This is the turning shoulder of a six-axis arm. From the upright J1 axis and the arm's foot: x forward, y sideways, z up, in mm.

- J1 reducer below: face at z 272, 180 pilot, eight M10 on 206.
- J1 motor, upright: axis at y 104, face at z 330, 110 pilot, four M8 on 145. Its 52 mm pinion meshes with a 164 mm gear on J1, between z 282 and 302, in grease.
- J2 axis: along y, at x 150, z 525. Its reducer enters from −y: face at y −62, 182 pilot, sixteen M8 on 202. Its motor enters from +y: face at y −6, 110 pilot, four M8 on 145.
- Cable tube: fixed, 58 mm, upright on J1, top at z 322. A 58 × 72 × 8 lip seal in this part runs on it, from z 306 to 314, and keeps the grease in.
- Shoulder plate: round the J2 motor, against the face at y 27, four M6 on 202.
- J1 end stop: a fixed 24 mm pin at 150 radius, top at z 258, is struck with 16 kN, and harder in a runaway.
- J2 end stops: a 50 mm buffer on the upper arm, at 157 radius from J2 and reaching in to y −49, strikes the neck between J2's ring and the deck with 19.5 kN, and harder in a runaway, just beyond 100° back and 160° forward from upright.
- Peak torque: 2,400 N m on J1, 3,060 on J2.
- 120 a year.

Two reducers and two motors must stand true to each other, so one casting carries all four seats. At 120 a year sand casting suits it, with cores for the reducer and motor pockets; the seats are then milled.

The stops decide the metal. For J1 a lug hangs beside the pin, 24 mm thick and about 42 mm deep, under a 60 mm wide haunch. With 16 kN acting 19 mm below the haunch it sees about 75 MPa. Grey iron would carry that, but could crack under a runaway's blow, so I use ductile iron.

J2's buffer lands on solid metal at the back. At the front it lands on the wall beside the neck's pocket, which is 29 mm thick and about 50 mm high at the pocket's floor. With 19.5 kN acting 35 mm out from that floor, and no help from the wall's upper and lower ends, it would see about 97 MPa. Ductile iron yields at 250 MPa or more.

The J2 cheek is a 224 mm ring round the 182 mm pilot. Its 21 mm wall leaves about 6 mm of metal on each side of the M8 threads. A 16 mm web separates reducer and motor and carries the motor. The gear room is bored 170 mm, 3 mm clear of the large gear all round, and opens into the pinion's bore.

The part in build123d (millimetres):

```python
"""Turret."""

import functools
import math
from build123d import *

SHOULDER_X, SHOULDER_Z = 150, 525
UPPER_ARM, ELBOW_OFFSET, FOREARM, WRIST = 790, 250, 835, 100
SERVOS = {"large": dict(side=130, length=165, cap=36, pilot=110, spigot=6, holes=145, screw=8, flange=12, shaft=24, fit=-0.02, reach=48, rotor=76, key=8, end_screw=6),
          "medium": dict(side=100, length=108, cap=28, pilot=95, spigot=6, holes=115, screw=6, flange=10, shaft=19, fit=0.01, reach=40, rotor=58, key=6, end_screw=6),
          "small": dict(side=60, length=97, cap=23, pilot=50, spigot=3, holes=70, screw=4, flange=7, shaft=9, fit=-0.02, reach=28, rotor=32, key=3, end_screw=3)}
SERVOS["long"] = dict(SERVOS["large"], length=192, fit=0.01)
SERVOS["sealed"] = SERVOS["small"]  # with M12 sockets
CYCLOIDS = {"J2": dict(flange=221, spigot=182, output=160, back=-26, case_circle=202, case_screw=8, out_circle=125, out_screw=12, motor=-6, servo="large"),
            "J3": dict(flange=183, spigot=148, output=130, back=-34, case_circle=166, case_screw=8, out_circle=100, out_screw=10, motor=-14, servo="medium")}
CASE_SCREWS = 16
STOCK = 3
DRAFT = 1.5
BASE_TOP = 222
TOOLING = 7  # holes that hold a casting on the mill
DECK_LOW = 272
DECK_TOP = 335
J1_MOTOR_Z = 330
J1_LIP_Z = 306
J1_CASE_CIRCLE = 206
J1_LUG_LOW = 230
J1_MODULE, J1_PINION_TEETH, J1_GEAR_TEETH = 2, 24, 80
J1_MOTOR_Y = J1_MODULE * (J1_PINION_TEETH + J1_GEAR_TEETH) / 2
CHEEK_R, CASE_Y, COLLAR_Y = 112, -62, 27
ARM_INNER = -90
ELBOW_NOSE = 240
ROOT_X = 244
CHEEK_IN = -54
J5_HUB_Y = -46
J6_BEARING_X = 73
METRIC = {3: (0.5, 3.4, 6.5, 5.5, 2.5, 5.5), 4: (0.7, 4.5, 8.5, 7, 3, 7), 5: (0.8, 5.5, 9.5, 8.5, 4, 8), 6: (1, 6.6, 11, 10, 5, 10), 8: (1.25, 9, 14.5, 13, 6, 13),
          10: (1.5, 11, 17.5, 16, 8, 16), 12: (1.75, 13.5, 19.5, 18, 10, 18), 16: (2, 17.5, 26, 24, 14, 24)}
PITCH, CLEAR, COUNTERBORE, HEAD, SOCKET, SPANNER = ({m: row[k] for m, row in METRIC.items()} for k in range(6))
ADD, CUT, KEEP = Mode.ADD, Mode.SUBTRACT, Mode.INTERSECT
CENTRE = ((0, 0),)
ZERO_MARKS = {"J1": (("z", BASE_TOP, BASE_TOP - 2, (-2, 2, -142, -124)), ("z", J1_LUG_LOW, J1_LUG_LOW + 2, (-172, -128, -2, 2))),
              "J2": (("y", CASE_Y, CASE_Y + 4, (SHOULDER_X + 107, SHOULDER_X + 118, SHOULDER_Z - 2, SHOULDER_Z + 2)), ("y", ARM_INNER, ARM_INNER - 9, (110, 125, -2, 2))),
              "J3": (("y", ARM_INNER, ARM_INNER - 9, (-94, -79, UPPER_ARM - 2, UPPER_ARM + 2)), ("y", CASE_Y, CASE_Y + 4, (-99, -89, -2, 2))),
              "J4": (("x", ELBOW_NOSE, ELBOW_NOSE - 3, (-2, 2, ELBOW_OFFSET + 63, ELBOW_OFFSET + 74)), ("x", ROOT_X, ROOT_X + 3, (-2, 2, 54, 64))),
              "J5": (("y", CHEEK_IN, CHEEK_IN - 3, (FOREARM - 64, FOREARM - 54, -2, 2)), ("y", J5_HUB_Y, J5_HUB_Y + 3, (-64, -54, -2, 2))),
              "J6": (("x", J6_BEARING_X, J6_BEARING_X - 3, (56, 65, -2, 2)), ("z", WRIST, WRIST - 3, (46.5, 55, -2, 2)))}


def spot(axis, h, u=0, v=0):
    """The point at h along an axis; u and v are the other two coordinates, in the order x, y, z."""
    return {"x": (h, u, v), "y": (u, h, v), "z": (u, v, h)}[axis]


def on(way, h, u=0, v=0, spin=0):
    """A place whose z points along way ("x", "-y", ...) and whose x points along u."""
    axis = way[-1]
    return Location(Plane(spot(axis, h, u, v), x_dir=spot(axis, 0, 1), z_dir=spot(axis, -1 if way[0] == "-" else 1))) * Rot(0, 0, spin)


def across(axis, h):
    return {"x": Plane.YZ.offset(h), "y": Plane.XZ.offset(-h), "z": Plane.XY.offset(h)}[axis]


def around(d, angles, centre=(0, 0)):
    return [(centre[0] + d / 2 * math.cos(math.radians(a)), centre[1] + d / 2 * math.sin(math.radians(a))) for a in angles]


def circle_of(d, count, first=0, centre=(0, 0)):
    return around(d, [first + 360 * k / count for k in range(count)], centre)


def outline(corners):
    """A sketch through corners (u, v) or (u, v, radius)."""
    points = [c[:2] for c in corners]
    if sum(a[0] * b[1] - b[0] * a[1] for a, b in zip(points, points[1:] + points[:1])) < 0:
        points.reverse()
    with BuildSketch(mode=Mode.PRIVATE) as sketch:
        Polygon(*points, align=None)
        for c in corners:
            if len(c) > 2 and c[2]:
                fillet(sketch.vertices().sort_by_distance((c[0], c[1], 0))[0], c[2])
    return sketch.sketch


def rectangle(u0, u1, v0, v1, r=0):
    return outline([(u0, v0, r), (u1, v0, r), (u1, v1, r), (u0, v1, r)])


def disc(d, u=0, v=0):
    return Sketch([Face(Wire.make_circle(d / 2, Plane((u, v, 0))))])


def prism(sketch, h0, h1, axis="z", draft=0, mode=ADD):
    """Extrudes a sketch from h0 to h1; with draft it narrows toward h1."""
    plane = across(axis, h0)
    solid = extrude(Sketch([f if f.normal_at().Z > 0 else -f for f in sketch.faces()]), abs(h1 - h0), taper=draft, mode=Mode.PRIVATE)
    if plane.z_dir.dot(Vector(spot(axis, h1 - h0))) < 0:
        solid = solid.mirror(Plane.XY)
    add(plane * solid, mode=mode)


def turned(profile, axis="z", at=CENTRE, mode=ADD):
    """Revolves a closed profile of (diameter, h) or (diameter, h, radius) about each place."""
    half = Plane.XZ * outline([(p[0] / 2, *p[1:]) for p in profile])
    solid = Solid.revolve(half.face(), 360, Axis.Z)
    add([on(axis, 0, u, v) * solid for u, v in at], mode=mode)


def stepped(start, steps, edge, hollow, through):
    """The profile of steps (diameter, end), with a lead-in chamfer on each edge of the metal."""
    way, out = math.copysign(edge, steps[0][1] - start), 2 * edge * (1 if hollow else -1)
    points = [(0, start)]
    for k, (d, end) in enumerate(steps):
        first = edge and (k == 0 or (steps[k - 1][0] - d) / out > 1.5)
        last = edge and (through if k == len(steps) - 1 else (steps[k + 1][0] - d) / out > 1.5)
        points += [(d + out, start), (d, start + way)] if first else [(d, start)]
        points += [(d, end - way), (d + out, end)] if last else [(d, end)]
        start = end
    return points + [(0, start)]


def bore(start, *steps, axis="z", at=CENTRE, edge=0.5, through=False):
    turned(stepped(start, steps, edge, True, through), axis, at, CUT)


def hole(d, h0, h1, axis="z", at=CENTRE):
    bore(h0, (d, h1), axis=axis, at=at, edge=0)


def tapped(m, face, end, axis="z", at=CENTRE):
    """Blind threads from face to end, drilled three pitches deeper."""
    bore(face, (m, end), (round(m - PITCH[m] + 0.01, 1), end + math.copysign(3 * PITCH[m], end - face)), axis=axis, at=at, edge=0)


def zero_mark(joint, moving):
    axis, face, floor, sides = ZERO_MARKS[joint][moving]
    prism(rectangle(*sides, 1.9), face, floor, axis, mode=CUT)


def rim(part, axis, h):
    """The edges that lie in the plane at h along an axis."""
    k = "xyz".index(axis)
    return [e for e in part.edges() if all(abs(tuple(e @ t)[k] - h) < 1e-3 for t in (0, 0.3, 0.6, 1))]


def lump(sketch, low, high, r_low, r_high, parting=0, draft=DRAFT):
    """A cast body along y, drafted both ways from its parting, with rounded rims."""
    with BuildPart(mode=Mode.PRIVATE) as body:
        for end, r in ((low, r_low), (high, r_high)):
            if end != parting:
                prism(sketch, parting, end, "y", draft)
                if r:
                    fillet(rim(body, "y", end), r)
    return body.part


def servo_holes(size, centre=(0, 0)):
    return circle_of(SERVOS[size]["holes"], 4, 45, centre)


SHOULDER = (SHOULDER_X, SHOULDER_Z)
COLLAR_SCREWS = around(202, (150, 210, 250, 290), SHOULDER)
TAIL_TOOLING = [(-140, -26), (-128, 52), (112, 53)]
EYEBOLT, EYEBOLT_Z, DECK_CLAMP, DECK_SPOT_Z = (-148, 30), 334, (20, -100), 331
GREASE_PLUGS = [(34, 310), (-14, 316), (-42, 310)]
J1_OUTLET = (-55, -53)
J2_OUTLET = (SHOULDER_X - 79, SHOULDER_Z)
CORNER_PLUG, CORNER_PLUG_Y = (-60, 303), 164


@functools.cache
def turret_skin():
    slope = 190 * math.tan(math.radians(1.1))
    with BuildPart() as deck:
        turned([(0, 260), (246, 260), (268, 284, 8), (268, 320, 10), (236, 342), (0, 342)])
        prism(outline([(-112, 0), (112, 0), (70, 177, 24), (-70, 177, 24)]), 260, 342)
        prism(outline([(-190, 266 + slope), (0, 266), (138, 269, 20), (190, 312), (190, DECK_TOP - slope), (0, DECK_TOP), (-190, DECK_TOP - slope)]), -200, 200, "x", mode=KEEP)
    with BuildSketch() as cheek:
        add(disc(2 * CHEEK_R, *SHOULDER))
        add(outline([(44, 290), (150, 280, 30), (184, 312, 24), (170, 440), (60, 495), (-8, 462, 8), (-8, 436, 12), (44, 400, 30)]))
    with BuildPart() as skin:
        add(deck.part)
        add(lump(cheek.sketch, CASE_Y - STOCK, 0, 0, 0))
        add(lump(disc(2 * CHEEK_R, *SHOULDER), 0, COLLAR_Y + STOCK, 0, 0))
        add(lump(outline([(-104, 284, 12), (-150, 284, 20), (-176, 308, 14), (-176, 337, 10), (-104, 337, 12)]), -44, 62, 8, 8))  # tail for the eyebolt
        add(lump(outline([(-122, J1_LUG_LOW, 4), (-164, J1_LUG_LOW, 4), (-170, 310), (-122, 310)]), -12, 12, 0, 0))  # J1 stop lug
        add(lump(outline([(-120, 263, 4), (-158, 263, 8), (-164, 305), (-120, 305)]), -30, 30, 3, 3))  # and its haunch
    return skin.part


@functools.cache
def turret_room():
    with BuildPart() as room:
        turned([(0, COLLAR_Y + STOCK + 1), (174, COLLAR_Y + STOCK + 1), (174, -3, 4), (0, -3)], "y", [SHOULDER])
        turned([(0, CASE_Y - STOCK - 1), (176, CASE_Y - STOCK - 1), (173, -25, 4), (0, -25)], "y", [SHOULDER])
        turned([(0, 260), (164, 260), (164, 303, 4), (0, 303)])
        add(lump(outline([(70, 346, 12), (152, 346, 12), (148, 400, 12), (70, 400, 12)]), CASE_Y - STOCK - 1, -22, 0, 8, CASE_Y - STOCK - 1, 3))
    return room.part


def cycloid_seat(joint, centre):
    """Pilot, bolt ring and motor face for a reducer."""
    c = CYCLOIDS[joint]
    s = SERVOS[c["servo"]]
    bore(CASE_Y, (c["spigot"], c["back"] + 4), axis="y", at=[centre], edge=1)
    tapped(c["case_screw"], CASE_Y, CASE_Y + 19, "y", circle_of(c["case_circle"], CASE_SCREWS, 0, centre))
    bore(c["motor"], (s["pilot"], c["motor"] - s["spigot"] - 1), (50, c["back"]), axis="y", at=[centre])
    hole(s["screw"], c["motor"], c["back"] + 4, "y", servo_holes(c["servo"], centre))


with BuildPart() as part:
    add(turret_skin())
    add(turret_room(), mode=CUT)
    hole(2 * CHEEK_R + 4, CASE_Y - 10, CASE_Y, "y", [SHOULDER])
    hole(2 * CHEEK_R + 4, COLLAR_Y + 10, COLLAR_Y, "y", [SHOULDER])
    hole(180, COLLAR_Y, CYCLOIDS["J2"]["motor"], "y", [SHOULDER])
    cycloid_seat("J2", SHOULDER)
    tapped(6, COLLAR_Y, COLLAR_Y - 12, "y", COLLAR_SCREWS)
    hole(234, 258, DECK_LOW)
    bore(DECK_LOW, (180, 278), (170, J1_LIP_Z), (72, 314), (60, 340))  # pilot, gear room and seal seat
    tapped(10, DECK_LOW, DECK_LOW + 18, at=circle_of(J1_CASE_CIRCLE, 8, 22.5))
    prism(rectangle(-90, 90, J1_MOTOR_Y - 67, 190, 11), J1_MOTOR_Z, 345, mode=CUT)
    bore(J1_MOTOR_Z, (110, J1_MOTOR_Z - 7), (58, 279), at=[(0, J1_MOTOR_Y)])
    hole(16, 279, 276, at=[(0, J1_MOTOR_Y)])
    tapped(8, J1_MOTOR_Z, J1_MOTOR_Z - 15, at=servo_holes("large", (0, J1_MOTOR_Y)))
    tapped(8, 177, 165, "y", GREASE_PLUGS)
    hole(6.8, 170, J1_MOTOR_Y, "y", GREASE_PLUGS[1:2])
    hole(COUNTERBORE[8], 177, CORNER_PLUG_Y, "y", [CORNER_PLUG])
    tapped(8, CORNER_PLUG_Y, CORNER_PLUG_Y - 10, "y", [CORNER_PLUG])
    for at, m, z in ((EYEBOLT, 10, EYEBOLT_Z), (DECK_CLAMP, 6, DECK_SPOT_Z)):
        hole(28, 350, z, at=[at])
        tapped(m, z, z - 2 * m, at=[at])
    bore(350, (28, DECK_SPOT_Z), (10, DECK_SPOT_Z - 12), (8.5, 304), at=[J1_OUTLET], edge=0)
    hole(8, 0, -24, "y", [J2_OUTLET])
    hole(TOOLING, 260, 350, at=TAIL_TOOLING)
    zero_mark("J1", True)
    zero_mark("J2", False)

result = part.part
```
